On top of a drone's body a round turret has a flat top, 53 mm across, with a 44 mm hole through its 2 mm wall. A satellite receiver, 40 mm across and 12 mm high, must sit in that hole with its upper face 1.5 mm above the turret's top. Design the cap that holds and covers it. The receiver needs a clear radio view of the sky, and rain must run off. One goes on each aircraft, 100 a year.

Metal would blind the receiver, so the cap is plastic. At 100 a year I print it in PA12 powder and paint it, with a paint free of metal.

A 52 mm brim rests on the turret's flat top and covers the hole's edge by 4 mm all round, where it can be bonded against rain. The top is domed, from 1.5 mm at the brim to 6 mm in the middle, so no water stands on it. Below the brim a collar of 43.4 mm centres the cap in the hole with 0.3 mm to spare on each side.

The receiver goes in from below. The collar's 40.4 mm bore guides it, and a ledge 3 mm wide stops its face at the asked height. Neither keeps it from dropping out again. Its side stands 4.5 mm out below the collar, so three dabs of neutral-cure silicone there, against the collar's lower edge, hold it up; they peel off when it must be changed. Above the ledge the cap is hollow, with 2 mm of nylon left at the centre.

The part in CadQuery (millimetres):

```python
"""Receiver cap."""

import cadquery as cq

TURRET_HOLE = 44
CAP_D, CAP_H, CAP_SHOULDER = 52, 6, 1.5
RECEIVER_SIZE = (40, 12)

spigot, seat = TURRET_HOLE / 2 - 0.3, RECEIVER_SIZE[0] / 2 + 0.2

# domed top: level at the axis, falling to the shoulder at the rim
rise = CAP_H - CAP_SHOULDER
dome_r = ((CAP_D / 2) ** 2 + rise**2) / (2 * rise)
dome_mid = (CAP_D / 4, CAP_H - dome_r + (dome_r**2 - (CAP_D / 4) ** 2) ** 0.5)

result = (
    cq.Workplane("XZ")
    .moveTo(CAP_D / 2, CAP_SHOULDER)
    .lineTo(CAP_D / 2, 0)
    .lineTo(spigot, 0)
    .lineTo(spigot, -6)
    .lineTo(seat, -6)
    .lineTo(seat, CAP_SHOULDER)
    .lineTo(seat - 3, CAP_SHOULDER)
    .lineTo(0, CAP_H - 2)
    .lineTo(0, CAP_H)
    .threePointArc(dome_mid, (CAP_D / 2, CAP_SHOULDER))
    .close()
    .revolve(360, (0, 0, 0), (0, 1, 0))
)
```
